A toy robot's drive gear runs loose on its axle and needs a partner, fixed to the axle, that carries it along and lets it slip under abuse.

Start from the axle's shoulder, 2.5 mm across. Beyond it the axle is 2.0 mm, of knurled steel, and the gearbox wall stands 1.9 mm away. On the shoulder's side waits the acetal gear, its face 0.1 mm short of the shoulder. It has six radial grooves with 45° flanks, reaching radii of 2.0 to 3.2 mm and 0.55 mm deep from the shoulder's plane. A spring pushes the gear this way with 2 N.

The partner passes up to 12 mN m to the axle and also keeps the axle from drifting out on this side. The box is greased and closed. We need 200,000 a year.

The space is only 1.9 mm long, so one small disc does three jobs. Toward the gear it carries six ridges, 0.5 mm high, with 45° flanks and 0.3 mm crests. They stop 0.05 mm short of the groove bottoms, so the flanks do the work.

The disc is 6.6 mm across and 1.2 mm thick. On its back a 3.8 mm boss brings the length to 1.75 mm and leaves 0.15 mm to the gearbox wall. Only that small ring rubs when the axle drifts, which keeps the drag low.

The bore is 1.96 mm, pressed on the knurl until the disc meets the shoulder, so the spring's length is right without a gauge. At 12 mN m the knurl carries 12 N round a 1 mm radius.

It is moulded in PA6, which is tough enough for a press fit and runs well against an acetal gear. A two-plate mould makes it, with the ridges in the core.

The part in OpenSCAD (millimetres):

```openscad
// Clutch hub.

$fn = 96;
eps = 0.01;

wall = 1.2;
play = 0.1;
tight = 0.04;
axle_d = 2;
clutch_d = 6.6;
clutch_hub_d = 3.8;
clutch_hub_l = 1.75;
ridge_count = 6;
ridge_r = [2.1, 3.1];
ridge_h = 0.5;
ridge_land = 0.3;

// The chamfer at the mouth of a bore that runs up from z = 0.
module lead_in(d, size) {
    translate([0, 0, -eps])
        cylinder(h = size + 0.05 + eps, r1 = d / 2 + size + eps, r2 = d / 2 - 0.05);
}

// The clutch's ridges, which hang under z = 0 with flanks at 45 degrees.
module ridges() {
    land = ridge_land / 2;
    foot = land + ridge_h;
    for (k = [0 : ridge_count - 1])
        rotate([0, 0, 360 * k / ridge_count])
            translate([ridge_r[0], 0, 0])
                rotate([90, 0, 90])
                    linear_extrude(height = ridge_r[1] - ridge_r[0])
                        polygon([
                            [-foot, 0], [-land, -ridge_h], [land, -ridge_h], [foot, 0],
                            [foot, eps], [-foot, eps]  // sunk into the disc
                        ]);
}

difference() {
    union() {
        cylinder(h = wall, d = clutch_d);
        cylinder(h = clutch_hub_l, d = clutch_hub_d);  // runs against the gearbox's wall
        ridges();
    }
    translate([0, 0, -eps])
        cylinder(h = clutch_hub_l + 2 * eps, d = axle_d - tight);
    lead_in(axle_d - tight, play);
}
```
